- Upper body of a cordless pool cleaner. It carries two lids, a centre strip between them and the lifting handle.
- Datum: the robot's middle; x to the tail, z up from the underside of the rollers' foam rings. The brushes' unbent blades reach 3 mm lower, to the floor.
- Lower body (the chassis): outline about 452 × 280 mm at z 144, with a tongue 3 mm high. In each side a tab rises into the shell, from x 50 to 127 at z 144 and up to z 156.5. Four posts with flat tops at (±152, ±114, 170) and 4.1 mm holes, open from below.
- Lids and strip: together 312 × 208 mm, 2.5 mm thick, flush with the top. The lids' 4.9 mm pins lie at x ±26.5, y ±89, z 205; the strip goes on after them. Its four bosses end at (±36, ±95, 199.5) and take 2.9 mm screws from below.
- Fascia: wraps the nose as far back as x −165 and up to z 161, in a notch of both bodies. A round sensor rim, 28.3 mm across, sits in its middle at z 146.5.
- Lid catches hook upward at x ±156.5, z 201.
- Handle: bosses end at (−189, ±89, 190.5) and (−100, ±119, 187). The grip's underside is at z 203.5 and needs 35 mm of finger room.
- Load: 200 N on the handle, level or 30° up.
- Sun, chlorinated water, 5 to 40 °C; floods and drains.
- 30,000 a year.

The shell stands in the sun and is full of local features, so it is injection moulded in ASA, with a general wall of 2.5 mm.

Four bosses, 7.2 mm across at the tip, reach down from the roof to the posts and are cored for 3.5 mm screws from below. The handle's bosses sit in four wells, so its screws are also driven from inside and nothing shows on top.

Round the opening, a ledge carries the lids' edges over 3.5 mm. The hinge saddles are open upward: the pins drop in and the strip then shuts them. Keepers 18 mm wide take the catches.

The ends of the keepers, and of the webs that carry the shelves, lean by 3.5°, so the mould's halves shut on each other there without slides. The shelves' own edges are upright, but only 3.2 mm high.

The hand recess has its floor at z 167, which leaves 36.5 mm under the grip. Four 3 mm slots near the corners let air out as the body floods.

The model, in CadQuery:

```python
"""Shell."""

import math
import cadquery as cq

WALL, DRAFT, SEAT_DRAFT = 2.5, 0.7, 0.6
SHUT_OFF = 3.5  # lean of the edges along which the halves of a mould shut on each other
SIDES = (-1, 1)
MEDIUM, LARGE = 2.9, 3.5
PILOT = {MEDIUM: 2.3, LARGE: 2.8}
CLEAR = {MEDIUM: 3.4, LARGE: 4.1}
BOSS = {MEDIUM: 6.2, LARGE: 7.2}
WAIST = [(-232, 0, 220), (-223, 91, 40), (-163, 140, 30), (174, 140, 26), (208, 109, 40), (225, 0, 300)]
DECK = [(-202, 0, 220), (-196, 64, 36), (-146, 112, 36), (154, 112, 24), (176, 86, 26), (183, 0, 300)]
SEAM_Z, TOP_Z, CROWN_R = 144, 214.5, 1650
SHOULDER_RUN = 28
SHOULDER = [(0, SEAM_Z, 0), (1, 173, 12), (SHOULDER_RUN, 208.5, 7), (48, 217, 0)]  # inset from the waist, height, radius
LAP = 3  # height of the chassis' tongue in the shell
RECESS_BACK, RECESS_HALF, RECESS_Z, RECESS_R = -167.5, 63, 167, 13
VENT_X, VENT_Y = 154, 90
TOWER_X = 152
TOWER_Y = 114
TOWER_TOP = 170
TOWERS = [(a * TOWER_X, b * TOWER_Y, TOWER_TOP) for a in SIDES for b in SIDES]
POCKET_TAB = [(47, 135, 0), (130, 135, 0), (122.5, 156.5, 11), (54.5, 156.5, 6)]
FASCIA_Z0 = 132
FASCIA_Z1 = 161
FASCIA_END = -165
REVEAL = 2.5
NOSE_Z = 146.5
SENSOR_D = 25
HANDLE_SCREWS = [(x, s * y, foot) for x, y, foot in ((-189, 89, 190.5), (-100, 119, 187)) for s in SIDES]
GRIP_BOSS = 8.4
HANDLE_BOSSES = (GRIP_BOSS, GRIP_BOSS, BOSS[LARGE], BOSS[LARGE])
OPENING = [(-158.5, 0, 500), (-148.5, 104, 46), (148.5, 104, 46), (158.5, 0, 500)]
SEAM, LEDGE = 0.5, 3.5
HINGE_X = 26.5
HINGE_Z = 205
HINGE_D = 5
SADDLE_Y = 89
SHELF_Z, SHELF, SHELF_X = 199.5, 3.2, (HINGE_X - 5, HINGE_X + 14)
STRIP_SCREWS = [(a * 36, b * 95) for a in SIDES for b in SIDES]
KEEPER_X = 156.5
KEEPER_Z = 201
KEEPER_W = 18


def outline(corners, level=0.0, closed=True):
    """A wire through corners (x, y, radius), at that height."""
    points, runs = [cq.Vector(x, y, level) for x, y, _ in corners], []
    for k, (point, (_, _, radius)) in enumerate(zip(points, corners)):
        if not radius:
            runs.append((point, point, point))
            continue
        back, on = (points[k - 1] - point).normalized(), (points[(k + 1) % len(points)] - point).normalized()
        half = math.acos(back.dot(on)) / 2
        reach = radius / math.tan(half)
        runs.append((point + back * reach, point + (back + on).normalized() * (radius / math.sin(half) - radius), point + on * reach))
    edges = []
    for run, after in zip(runs, runs[1:] + runs[:1]):
        if run[0] is not run[2]:
            edges.append(cq.Edge.makeThreePointArc(*run))
        if closed or after is not runs[0]:
            edges.append(cq.Edge.makeLine(run[2], after[0]))
    return cq.Wire.assembleEdges(edges)


def inset(corners, by):
    """The same outline, smaller all round (larger, if by is negative)."""
    points = [complex(x, y) for x, y, _ in corners]
    hand = math.copysign(1, sum((a.conjugate() * b).imag for a, b in zip(points, points[1:] + points[:1])))
    moved = []
    for k, (point, (_, _, radius)) in enumerate(zip(points, corners)):
        a, b = ((v / abs(v)) for v in (point - points[k - 1], points[(k + 1) % len(points)] - point))
        turn = a.conjugate() * b
        point += 1j * hand * (a + b) * by / (1 + turn.real)
        moved.append((point.real, point.imag, radius and max(radius - by * math.copysign(1, hand * turn.imag), 0.2)))
    return moved


def oblong(x0, x1, y0, y1, radius=0):
    return [(x0, y0, radius), (x1, y0, radius), (x1, y1, radius), (x0, y1, radius)]


def centred(width, length, radius=0):
    return oblong(-width / 2, width / 2, -length / 2, length / 2, radius)


def slot(length, width):
    return centred(length, width, 0.48 * width)


def both_sides(half):
    """A whole outline from the half that lies on +y."""
    return half + [(x, -y, r) for x, y, r in half[::-1] if y]


def blend(a, b, share):
    return [tuple(u + (v - u) * share for u, v in zip(p, q)) for p, q in zip(a, b)]


def tan(degrees):
    return math.tan(math.radians(degrees))


def pad(corners, root, tip, draft=DRAFT):
    """A rib, wall or pocket between two levels. It has its outline at the tip, and widens toward the root by its draft."""
    if draft:
        wide = inset(corners, -abs(tip - root) * tan(draft))
        solid = cq.Solid.makeLoft([outline(wide, root), outline(corners, tip)], True)
    else:
        solid = cq.Solid.extrudeLinear(outline(corners, root), [], cq.Vector(0, 0, tip - root))
    return cq.Workplane(obj=solid)


def boss(d, root, tip, draft=DRAFT):
    """A round boss or cored hole between two levels, d across at the tip."""
    foot, way, height = cq.Vector(0, 0, root), cq.Vector(0, 0, math.copysign(1, tip - root)), abs(tip - root)
    if draft:
        solid = cq.Solid.makeCone(d / 2 + height * tan(draft), d / 2, height, foot, way)
    else:
        solid = cq.Solid.makeCylinder(d / 2, height, foot, way)
    return cq.Workplane(obj=solid)


def bore(d, a, b):
    """A plain hole between two levels."""
    return boss(d, a, b, 0)


def pilot(screw, mouth, end):
    """A cored hole for a thread-forming screw; it has its size at 5 from the mouth."""
    return boss(PILOT[screw] - 2 * (abs(end - mouth) - 5) * tan(SEAT_DRAFT), mouth, end, SEAT_DRAFT)


def across(corners, y0, y1):
    """A side view (x, z, radius), extruded from y0 to y1."""
    side = outline(corners).moved(cq.Plane.XZ(origin=(0, y0, 0)).location)
    return cq.Workplane(obj=cq.Solid.extrudeLinear(side, [], cq.Vector(0, y1 - y0, 0)))


def crown(below=0.0):
    """All that lies under the top's crown, or under a level so far below it."""
    half, edge = 160, TOP_Z - CROWN_R + math.sqrt((CROWN_R - below) ** 2 - 160 ** 2)
    return (
        cq.Workplane("YZ")
        .moveTo(-half, edge)
        .threePointArc((0, TOP_Z - below), (half, edge))
        .lineTo(half, 100)
        .lineTo(-half, 100)
        .close()
        .extrude(260, both=True)
    )


def crown_z(y):
    return TOP_Z - y * y / (2 * CROWN_R)


def shell_form(wall=0.0):
    """The upper shell as one solid, or the room so far inside it."""
    profile, sections = outline(SHOULDER, closed=False), []
    for k in range(23):
        point, way = profile.positionAt(k / 22), profile.tangentAt(k / 22)
        past = (point.x - SHOULDER_RUN + math.hypot(point.x - SHOULDER_RUN, 3)) / 2 - 0.08
        plan = both_sides(blend(WAIST, DECK, (point.x - past) / SHOULDER_RUN))
        level = point.y - wall * way.x - (k == 0 and bool(wall))
        sections.append(outline(inset(plan, past + wall * way.y), level))
    return cq.Workplane(obj=cq.Solid.makeLoft(sections)).intersect(crown(wall))


def hand_recess(more=0.0):
    plan = both_sides([(RECESS_BACK, RECESS_HALF, 0), (-270, RECESS_HALF + 12, 0)])
    return (
        pad(inset(plan, -more), 240, RECESS_Z - more, 6)
        .edges()
        .filter(lambda e: e.Center().x > -260 and e.Center().z < 235)
        .fillet(RECESS_R + more)
    )


def fascia_window():
    """The notch in shell and chassis that the fascia fills, seen from the side."""
    return [(-240, FASCIA_Z0 + 0.8, 0), (FASCIA_END - 0.7, FASCIA_Z0, 5), (FASCIA_END, SEAM_Z, 0), (FASCIA_END - 1, FASCIA_Z1, 5), (-240, FASCIA_Z1 - 0.8, 0)]


def corner_vents():
    """Four slots with chamfered mouths."""
    vent = pad(slot(9.5, 3), TOP_Z + 1, 207.5, 3).union(pad(slot(9.5, 3), TOP_Z + 1, crown_z(VENT_Y) - 1.6, 40))
    vents = cq.Workplane()
    for a in SIDES:
        for b in SIDES:
            vents = vents.union(vent.rotate((0, 0, 0), (0, 0, 1), a * b * 45).translate((a * VENT_X, b * VENT_Y, 0)))
    return vents


def shell_room():
    """What lies inside the shell's wall."""
    rebate = pad(inset(both_sides(OPENING), -WALL), 220, 200).cut(crown(2 * WALL))
    wells = cq.Workplane()
    for (x, y, foot), d in zip(HANDLE_SCREWS, HANDLE_BOSSES):
        wells = wells.union(boss(d + 2 * WALL, TOP_Z, foot - WALL).translate((x, y, 0)))
    return shell_form(WALL).cut(cq.Workplane().add(hand_recess(WALL)).add(rebate).add(wells))


def make_shell():
    opening = both_sides(OPENING)

    bosses = cq.Workplane()
    for x, y, top in TOWERS:
        tower = boss(BOSS[LARGE], TOP_Z, top).cut(pilot(LARGE, top, top + 34))
        bosses = bosses.union(tower.translate((x, y, 0)))
    room = shell_room().cut(bosses)

    seat = (
        pad(inset(opening, -SEAM), 200, 220, 0)
        .cut(crown(WALL))
        .union(pad(inset(opening, LEDGE), 200, 220, 0))
        .union(pad(centred(2 * KEEPER_X + 0.6, 60), 220, 200, 0))
    )

    openings = (
        fascia_notch(FASCIA_Z1 + 5)
        .union(corner_vents())
        .union(across(inset(POCKET_TAB, -0.3), -150, 150))
        .union(pad(inset(both_sides(WAIST), 1.35), SEAM_Z - 2, SEAM_Z + LAP + 0.3))
    )
    for (x, y, foot), d in zip(HANDLE_SCREWS, HANDLE_BOSSES):
        openings = openings.union(boss(d + 0.4, TOP_Z + 1, foot).translate((x, y, 0)))
        openings = openings.union(bore(CLEAR[LARGE], foot, foot - WALL - 1).translate((x, y, 0)))

    # for the lid catches
    keepers = (
        across([(KEEPER_X, KEEPER_Z, 0), (KEEPER_X + 1.9, KEEPER_Z, 0), (KEEPER_X + 2.4, 210.5, 0), (KEEPER_X + 0.25, 210.5, 0)], -KEEPER_W, KEEPER_W)
        .mirror("YZ", union=True)
        .intersect(pad(centred(2 * KEEPER_X + 10, KEEPER_W), TOP_Z, KEEPER_Z, SHUT_OFF))
    )
    shelves = hinge_shelf().mirror("XZ", union=True).mirror("YZ", union=True)

    return (
        shell_form()
        .cut(room)
        .cut(cq.Workplane().add(hand_recess()).add(seat).add(openings))
        .union(keepers)
        .union(shelves)
    )


def hinge_shelf():
    """A shelf under the strip, with a saddle for a lid's pin"""
    inner, top = OPENING[1][1] - LEDGE, crown_z(OPENING[1][1]) - WALL - 0.3
    r = HINGE_D / 2 + 0.2
    saddle = [(HINGE_X - r, HINGE_Z - r, r - 0.1), (HINGE_X + r, HINGE_Z - r, r - 0.1), (HINGE_X + r + 0.1, 212, 0), (HINGE_X - r - 0.1, 212, 0)]
    return (
        cq.Workplane("YZ", origin=(HINGE_X, 0, 0))
        .polyline([(inner - 0.3, SHELF_Z - SHELF), (inner + 2, SHELF_Z - SHELF), (inner + 2.4, top), (inner, top)])
        .close()
        .extrude(20, both=True)
        .intersect(pad(oblong(*SHELF_X, SADDLE_Y, inner + 5), TOP_Z, SHELF_Z - SHELF, SHUT_OFF))
        .union(pad(oblong(*SHELF_X, SADDLE_Y - 1.5, inner + 1), SHELF_Z - SHELF, SHELF_Z, 0))
        .union(pad(oblong(HINGE_X - 4.6, HINGE_X + 4.6, SADDLE_Y - 1.2, SADDLE_Y + 1.2), SHELF_Z, HINGE_Z + 3))
        .cut(across(saddle, SADDLE_Y - 2, SADDLE_Y + 2))
        .cut(bore(CLEAR[MEDIUM], SHELF_Z, SHELF_Z - SHELF).translate((*STRIP_SCREWS[-1], 0)))
    )


def fascia_notch(root):
    """The fascia's window, through the outer wall only, and the reveal round its ends, whose floor is drafted from that height."""
    low, high, end = FASCIA_Z0 - REVEAL, FASCIA_Z1 + REVEAL, FASCIA_END + REVEAL
    reveal = across(
        [(-222, FASCIA_Z0 + 1, 0), (-200, low, 0), (end - 0.8, low, 7), (end, SEAM_Z, 0), (end - 1.1, high, 7), (-200, high, 0), (-222, FASCIA_Z1 - 1, 0)], -150, 150
    ).cut(pad(inset(both_sides(WAIST), 1.55), root, SEAM_Z + math.copysign(4, SEAM_Z - root)))
    sensor = cq.Workplane("YZ", origin=(-239, 0, NOSE_Z)).circle((SENSOR_D + 4.2) / 2).extrude(239 - 220)
    return (
        across(fascia_window(), -150, 150)
        .union(reveal)
        .union(sensor)
        .cut(pad(inset(both_sides(WAIST), 4.5), 120, 170, 0))
    )


result = make_shell()
```
